These are the white boots and heel box of a toy robot, in one piece. They cover the drive and carry the body. Datum: floor under the neck, z up, robot facing −y. 100,000 a year.

- Sole below: rim at z 13, with a lip 0.8 high set 0.9 inside its edge, left out for 6.5 mm in the middle of the back. Four 2.2 × 8 screws from below, at (±27, −33) meeting at z 15 and (±12, 25) meeting at z 32.
- Body above: its leg floors stand at z 48 and slope up 0.6° fore and aft from y 0. The back has two 6 mm bosses at x ±20, z 57, ending at y −2.4, held by 2.9 × 8 screws from the front. The front half's floor is cut away for a bulkhead, x ±27.6, y −5.3 to 0, and over the passages. Gate stubs hang under the floors at (28.7, −0.7), 1.4 square, and at (0, 0.5), 3 × 1. Between the bosses the arms' yoke comes down to z 56, at x ±4.8, y −3.2 to −0.8.
- Passages at z 48: crank and rod, x 1.5 to 10.5, y −20.5 to −4.5; motor plug, x 14.5 to 22.5, y −15.5 to −7.
- Black instep plates: 2.4 mm glued pegs at (±12, −35) and (±20, −35).
- Loads: 110 N down; 67 N sideways at z 85, y −64, on a raised fist.

The piece must hide the drive, stand 110 N from above and hold the body upright. It is an ABS moulding with 1.6 mm walls, open below so that a core can leave and the chassis can enter.

The top is a deck at z 48 with the same 0.6° slope as the leg floors, so they bear all over. A bulkhead 2.8 mm thick runs across nearly its whole width, so a sideways pull doesn't bend the thin deck alone. It rises to z 62.5 at the screws and only to 55 between them. Each 6 mm boss sits in a socket 1.2 mm deep, which leaves 1.6 mm under the screw head. The sockets are set about 0.1 mm low, so tightening the screws draws the body down on the deck. A slide from behind forms them.

The pull on a raised fist also twists the body, by 67 N × 61.6 mm = 4.1 N m about the bosses. As these are 40 mm apart, one pushes the bulkhead forward and the other pulls it back with up to 103 N each. This acts 9 mm above the deck and bends deck and bulkhead fore and aft, where the bulkhead's length doesn't help. It is not yet shown that they hold: pull the first mouldings, screwed to a body, with 67 N at the fist.

The passages widen downward to lead rod and plug in. The corners under the deck have 0.8 mm radii against knocks. Pilot holes 10 mm deep core the screw bosses, to limit sink marks outside.

The part in build123d (millimetres):

```python
"""Boots."""

import math
from bisect import bisect
from functools import cache
from itertools import accumulate
from build123d import *

def tan(degrees):
    return math.tan(math.radians(degrees))


def polar(radius, degrees):
    return radius * math.cos(math.radians(degrees)), radius * math.sin(math.radians(degrees))


WALL = 1.6  # shells
DRAFT = 1  # walls along the pull, degrees
FINE = 0.6  # draft of ribs, posts and bores, degrees
LEAN = 1.5  # draft of sculpted faces at their parting, degrees
COVE = WALL / 2
SHARP = 55  # a corner that turns by more degrees is rounded
PLAY = 0.15  # between mouldings that sit in each other
GLUE = 0.06  # round a glued peg
RUN = 0.25  # between mouldings that move on each other
LEAD_IN = 0.5  # chamfer at the mouth of a socket
SKIN, LIP, LIP_PLAY = 0.8, 0.8, 0.1  # stepped seams: the wall outside the step, the lip's height and its play
KNEE_Z = 48
LEG_GATES = {"front": (28.7, -0.7, 1.4, 1.4), "rear": (0, 0.5, 3, 1)}  # under the body's halves: x, y, width, thickness
STUB_PLAY, STUB_DEPTH = 0.5, 0.6  # the pocket that takes a gate's stub
SOLE_Z, SEAM_Z = 1.5, 13
FOOT_MID = -18
FOOT = [(11, -3, 37.3, -46.2, 16, (2.6, 3.5)), (13, -3, 37.2, -46, 16, (2.6, 3.5)), (18, -2.8, 36.3, -45, 15, (2.6, 3.5)), (23, -2.3, 34.5, -42.5, 13, (2.6, 3.3)),
        (26.5, -1, 32, -39, 10, (2.5, 3)), (29, 2.5, 28, -34, 4, (2.4, 2.6)), (30, 7, 22, -26, -6, (2.3, 2.3))]
SHIN = [(11, -10.5, 33, -31, 23.3, 2.7), (30, -10, 32, -30, 22.6, 2.7), (45, -9.5, 31.4, -29.3, 22, 2.7), (47, -9.2, 31.1, -29, 21.7, 2.7), (49, -8, 29.8, -27.7, 20.4, 2.7)]
BOX_TOP, BOX_FRONT, BOX_BACK, BOX_HALF, BOX_DRAFT = 43.3, -5.5, 32, (38, 32.3), 2  # heel box
SCREW_L = 8
PILOT = 1.8
BOSS_D = 4.4
SOCKET = 1.5
PILOT_L = 10
SOLE_SCREWS = [(hand * x, y, z) for x, y, z in ((27, -33, 15), (12, 25, 32)) for hand in (-1, 1)]  # x, y; z where tube and boss meet
KNEE_X = 20
KNEE_SCREW_Z = 57
KNEE_SCREW_D = 2.9
KNEE_BOSS = 6
KNEE_JOINT = -2.4
BULKHEAD_Y, BULKHEAD_HALF, BULKHEAD_Z = (-4, -1.2), 27.3, (55, 62.5)  # stands across the boots' deck; its top in the middle and at the screws
INSTEP_PEGS = [(12, -35), (20, -35)]
PEG_Z = 24.8
PEG_D = 2.4
DECK_HOLES = [((1, 11), (-21, BULKHEAD_Y[0])), ((14, 23), (-15.5, -6.5))]  # x, y: for crank and rod; for the motor's plug


def section(z, x0, x1, y0, y1, n, mid, slope, side):
    """A level outline, widest at y = mid. n: 2 an ellipse, 3 full. Both halves lean in by slope; side keeps one half."""
    x, half, edges = (x0 + x1) / 2, (x1 - x0) / 2, []
    for deep, power in zip((y0 - mid, y1 - mid), n):
        lean = min(slope * abs(deep), 0.6 * half)
        turns = [k * math.pi / 400 for k in range(401)]
        rise = [abs(math.sin(t)) ** (2 / power) if 0 < k < 400 else 0 for k, t in enumerate(turns)]
        fine = [Vector(x + (half - lean * r) * math.copysign(abs(math.cos(t)) ** (2 / power), math.cos(t)), mid + deep * r, z) for t, r in zip(turns, rise)]
        run = [0, *accumulate((b - a).length for a, b in zip(fine, fine[1:]))]
        spots = [(bisect(run, s := run[-1] * k / 12) - 1, s) for k in range(1, 12)]
        points = [fine[0], *(fine[i] + (fine[i + 1] - fine[i]) * ((s - run[i]) / (run[i + 1] - run[i])) for i, s in spots), fine[-1]]
        ways = [Vector(-lean, way * deep, 0).normalized() * (run[-1] / 12) for way in (1, -1)]
        edges.append(Edge.make_spline(points, ways, parameters=list(range(13)), scale=False))
    return Wire([edges[side > 0], Edge.make_line((x0, mid, z), (x1, mid, z))] if side else edges)


def even(rows):
    """Rows at even steps, on curves that pass through the given ones and never overshoot them."""
    steps = [math.hypot(b[0] - a[0], max(abs(v - u) for u, v in zip(a[1:5], b[1:5]))) for a, b in zip(rows, rows[1:])]
    rates = [[(v - u) / h for u, v in zip(a, b)] for a, b, h in zip(rows, rows[1:], steps)]
    slopes = [rates[0], *([2 * p * q / (p + q) if p * q > 0 else 0 for p, q in zip(a, b)] for a, b in zip(rates, rates[1:])), rates[-1]]
    out, count = [], 2 * len(rows) + 1
    for i in range(count):
        s, k = i * sum(steps) / (count - 1), 0
        while k < len(steps) - 1 and s > steps[k]:
            s, k = s - steps[k], k + 1
        t, h = s / steps[k], steps[k]
        out.append([(1 + 2 * t) * (1 - t) ** 2 * a + t * (1 - t) ** 2 * h * p + t * t * (3 - 2 * t) * b + t * t * (t - 1) * h * q
                    for a, b, p, q in zip(rows[k], rows[k + 1], slopes[k], slopes[k + 1])])
    return out


def inset(rows, wall):
    """The rows of the surface that lies wall inside."""
    out, signs = [], (-1, 1, -1, 1)
    for k, row in enumerate(rows):
        a, b = rows[max(k - 1, 0)], rows[min(k + 1, len(rows) - 1)]
        flare = [s * (q - p) / (b[0] - a[0]) for s, p, q in zip(signs, a[1:5], b[1:5])]
        lift = wall * math.sin(math.atan(sum(flare) / 4))
        out.append([row[0] + lift, *(v + s * (f * lift - wall * math.hypot(1, f)) for v, s, f in zip(row[1:5], signs, flare)), *row[5:]])
    return out


def sculpt(rows, wall=0, side=0, mid=0, draft=LEAN):
    """A smooth solid along z through rows. With wall: the room inside it. side -1 or 1: the half ahead of or behind y = mid; a room reaches past it."""
    rows = [[*r[:5], *(r[5] if isinstance(r[5], tuple) else (r[5], r[5]))] for r in rows]
    rows = even(inset(rows, wall) if wall else rows)
    near = [(rows[max(k - 1, 0)], rows[min(k + 1, len(rows) - 1)]) for k in range(len(rows))]
    steep = [min(math.hypot(1, (b[2] - a[2]) / (b[0] - a[0])), 4) for a, b in near]
    return Solid.make_loft([section(*r[:5], r[5:], mid - side * wall / 4, tan(draft) * s, side) for r, s in zip(rows, steep)])


def post(root, tip, d, draft=FINE):
    """A round post or bore, d across at its tip and wider toward its root."""
    way = Vector(tip) - Vector(root)
    plane = Plane(root, z_dir=way)
    if not draft:
        return Solid.make_cylinder(d / 2, way.length, plane)
    return Solid.make_cone(d / 2 + way.length * tan(draft), d / 2, way.length, plane)


def block(x, y, z, axis="z", draft=0):
    """A rib, pad or pocket between pairs of limits. Along axis it runs from the first limit, its root, to the second, where it has these sizes."""
    limits, k = [x, y, z], "xyz".index(axis)
    (root, tip), (u, v) = limits[k], [sorted(limits[i]) for i in range(3) if i != k]
    rims = []
    for level, grow in ((root, abs(tip - root) * tan(draft)), (tip, 0)):
        corners = [[u[0] - grow, v[0] - grow], [u[1] + grow, v[0] - grow], [u[1] + grow, v[1] + grow], [u[0] - grow, v[1] + grow]]
        rims.append(Wire.make_polygon([(*c[:k], level, *c[k:]) for c in corners]))
    sides = [Face(Wire.make_polygon([a @ 0, a @ 1, b @ 1, b @ 0])) for a, b in zip(rims[0].edges(), rims[1].edges())]
    return Solid(Shell([*map(Face, rims), *sides])).fix()


def about(half):
    return -half, half


def turned(points, axis=Axis.Z, start=50):
    """A solid of revolution from (radius, height) points; three numbers give a point in the middle of an arc."""
    plane = Plane(axis.position, z_dir=axis.direction)
    spots, edges, k = [plane.from_local_coords((*polar(p[0], start), p[1])) for p in (*points, points[0])], [], 0
    while k < len(points):
        arc = k + 1 < len(points) and len(points[k + 1]) == 3
        edges.append(Edge.make_three_point_arc(*spots[k:k + 3]) if arc else Edge.make_line(*spots[k:k + 2]))
        k += 1 + arc
    return Solid.revolve(Face(Wire(edges)), 360, axis)


def both(solid):
    return [solid, solid.mirror(Plane.YZ)]


def seat_hole(mouth, floor, d, draft=0, lead=LEAD_IN):
    """A blind seat for a boss or a pin, d across at its floor, with a lead-in."""
    way = Vector(floor) - Vector(mouth)
    r = d / 2 + (way.length - lead) * tan(draft)
    return turned([(0, -0.5), (r + lead, -0.5), (r + lead, 0), (r, lead), (d / 2, way.length), (0, way.length)], Axis(mouth, way))


def pilot(place, mouth, toward, depth=SCREW_L, d=PILOT):
    """The hole in which a screw forms its thread, d across at its mouth."""
    way = math.copysign(1, toward - mouth)
    return post(place(mouth - way), place(mouth + way * depth), d - 2 * depth * tan(FINE), FINE)


def faces_in(shape, plane):
    return [face for face in shape.faces().filter_by(plane) if abs(plane.to_local_coords(face.center()).Z) < 0.001]


def corners(shape, where=lambda middle: True, inside=True):
    """The edges where two faces meet in a sharp inside (or outside) corner, chosen by their middles."""
    sides, found = {}, []
    for face in shape.faces():
        for edge in face.edges():
            sides.setdefault(edge, []).append(face)
    for edge, faces in sides.items():
        if len(faces) == 2 and where(edge @ 0.5):
            a, b = (face.normal_at(edge @ 0.5) for face in faces)
            if a.get_angle(b) > SHARP and (a.cross(b).dot(edge % 0.5) < 0) == inside:
                found.append(edge)
    return found


def coved(room, radius, where):
    """A room with those edges rounded, which leaves round inside corners in the walls about it."""
    return room.fillet(radius, corners(room, where, inside=False))


def level(z, within=0.01):
    return lambda point: abs(point.Z - z) < within


def shrunk(face, by):
    """The face with its outline moved inward, as lines, arcs and splines."""
    edges = []
    for edge in offset(face, -by, mode=Mode.PRIVATE).face().outer_wire().edges():
        steps = 2 + math.ceil(edge.length)
        edges.append(Edge.make_spline([edge @ (k / steps) for k in range(steps + 1)]) if edge.geom_type == GeomType.OFFSET else edge)
    return Face(Wire(edges))


def seam_band(form, plane, margin, gaps):
    """The inner part of a shell's rim, in the plane of its seam, less the gaps (centre, width, height)."""
    outline = Face(faces_in(form, plane)[0].outer_wire()).transform_shape(plane.forward_transform)
    with BuildSketch(plane) as band:
        add(shrunk(outline, SKIN + margin))
        add(shrunk(outline, WALL + 0.6 - margin), mode=Mode.SUBTRACT)
        for centre, w, h in gaps:
            with Locations(centre):
                Rectangle(w, h, mode=Mode.SUBTRACT)
                if margin:
                    Rectangle(w + 2 * RUN, h + 2 * RUN, mode=Mode.SUBTRACT)
    return band.sketch


def rebate(form, plane, gaps=()):
    """The room in this shell for the sole's lip."""
    return [Solid.extrude(face.translate(-plane.z_dir * LIP), plane.z_dir * (2 * LIP + LIP_PLAY)) for face in seam_band(form, plane, 0, gaps).faces()]


def on_z(x, y):
    return lambda z: (x, y, z)


def heel_plan(wall, z):
    with BuildSketch(Plane.XY.offset(z)) as plan:
        front, back = BOX_FRONT + wall, BOX_BACK - wall
        Polygon((wall - BOX_HALF[0], front), (BOX_HALF[0] - wall, front), (BOX_HALF[1] - wall, back), (wall - BOX_HALF[1], back), align=None)
        fillet(plan.vertices(), 4.5 - wall)
    return plan.sketch


@cache
def boots_form(wall=0):
    with BuildPart() as form:
        extrude(heel_plan(wall, SEAM_Z - 1), BOX_TOP - wall - SEAM_Z + 1, taper=BOX_DRAFT)
        fillet(form.edges().group_by(Axis.Z)[-1], 0.8)
        for foot in both(sculpt(FOOT, wall, mid=FOOT_MID, draft=0)):
            add(foot)
        for shin in both(sculpt(SHIN, wall, draft=0)):
            add(shin)
        with BuildSketch(Plane.YZ):  # the deck follows the draft of the legs' floor, which bears on it all over
            low, deck = SEAM_Z - wall / 4, KNEE_Z - wall
            Polygon((-50, low), (50, low), (50, deck + 50 * tan(FINE)), (0, deck), (-50, deck + 50 * tan(FINE)), align=None)
        extrude(amount=50, both=True, mode=Mode.INTERSECT)
    return form.part


@cache
def sole_form(wall=0):
    _, x0, x1, y0, y1, n = FOOT[1]
    deep = (SEAM_Z - SOLE_Z) * tan(DRAFT)
    rims = [section(z, x0 + t, x1 - t, y0 + t, y1 - t, n, FOOT_MID, 0, 0) for z, t in ((SOLE_Z + wall, wall + deep), (SEAM_Z + wall / 4, wall))]
    with BuildPart() as form:
        extrude(heel_plan(wall, SEAM_Z + wall / 4), SOLE_Z + 0.75 * wall - SEAM_Z, taper=DRAFT)
        for foot in both(Solid.make_loft(rims)):
            add(foot)
    return form.part


def sole_seam():
    """Form, plane and gap of the step between sole and boots: it runs all round but for the gates."""
    return sole_form(), Plane.XY.offset(SEAM_Z), [((0, BOX_BACK), 6, 8)]


def deck_holes():
    # With a lead-in from below
    with BuildPart() as holes:
        for (x0, x1), (y0, y1) in DECK_HOLES:
            for z, more in ((KNEE_Z - WALL - 0.1, 1), (KNEE_Z - WALL + 0.9, 0), (KNEE_Z + 1, -0.05)):
                with BuildSketch(Plane.XY.offset(z)):
                    with Locations(((x0 + x1) / 2, (y0 + y1) / 2 - 0.2)):
                        RectangleRounded(x1 - x0 + 2 * more, y1 - y0 + 2 * more, 1.5 + more)
            loft(ruled=True)
    return holes.solids()


def knee_holes():
    # Sockets for the back's two bosses, set low so that the screws draw the legs down on the deck
    low = KNEE_SCREW_Z - PLAY / 2 - 0.02
    return [seat_hole((x, BULKHEAD_Y[1] + 0.1, low), (x, KNEE_JOINT, low), KNEE_BOSS + PLAY, 2)
            + post((x, KNEE_JOINT + 0.5, KNEE_SCREW_Z), (x, BULKHEAD_Y[0] - 1, KNEE_SCREW_Z), KNEE_SCREW_D + 0.3, 0) for x in about(KNEE_X)]


def bulkhead():
    # Runs nearly from wall to wall, so that the thin deck is not bent
    (waist, top), foot = BULKHEAD_Z, KNEE_Z - 0.5
    half = [(BULKHEAD_HALF, foot), (BULKHEAD_HALF - 0.3, KNEE_SCREW_Z), (KNEE_X + 4, top), (KNEE_X - 4, top), (KNEE_X - 9, waist)]
    with BuildPart() as wall:
        with BuildSketch(Plane.XZ) as outline:
            Polygon(*half, *[(-x, z) for x, z in half[::-1]], align=None)
            fillet(outline.vertices().filter_by(lambda v: v.Y > KNEE_Z), 3)
        extrude(amount=6)
        add(block(about(30), BULKHEAD_Y, (foot - 1, top + 1), "z", 0.5), mode=Mode.INTERSECT)
    return wall.part


bosses = [post((x, y, 45), (x, y, z), BOSS_D, 0.5) for x, y, z in SOLE_SCREWS]
webs = [block((x - 0.45, x + 0.45), (y, BOX_BACK), (45, z + SOCKET + RUN), "z", 0.5) for x, y, z in SOLE_SCREWS if y > 0]
pegs = [(hand * x, y) for x, y in INSTEP_PEGS for hand in (-1, 1)]
with BuildPart() as boots:
    add(boots_form())
    add(coved(boots_form(WALL), COVE, level(KNEE_Z - WALL, 0.5)), mode=Mode.SUBTRACT)
    add(rebate(*sole_seam()), mode=Mode.SUBTRACT)
    for boss in bosses + webs + [post((x, y, 32), (x, y, PEG_Z), PEG_D + 2.4) for x, y in pegs]:
        add(boss & boots_form(WALL / 2))
    add(bulkhead())
    fillet(corners(boots.part, lambda p: level(KNEE_Z, 0.1)(p) and abs(p.X) < 1 and abs(p.Y) < 5), COVE)
    add(deck_holes(), mode=Mode.SUBTRACT)
    add([Pos(x, y, KNEE_Z) * block(about(w / 2 + STUB_PLAY), about(t / 2 + STUB_PLAY), (1, -STUB_DEPTH), "z", DRAFT) for x, y, w, t in LEG_GATES.values()], mode=Mode.SUBTRACT)
    add(knee_holes(), mode=Mode.SUBTRACT)
    add([pilot(on_z(x, y), z, 45, PILOT_L) for x, y, z in SOLE_SCREWS], mode=Mode.SUBTRACT)
    add([post((x, y, 32), (x, y, 21), PEG_D + GLUE, 0) for x, y in pegs], mode=Mode.SUBTRACT)

result = boots.part
```
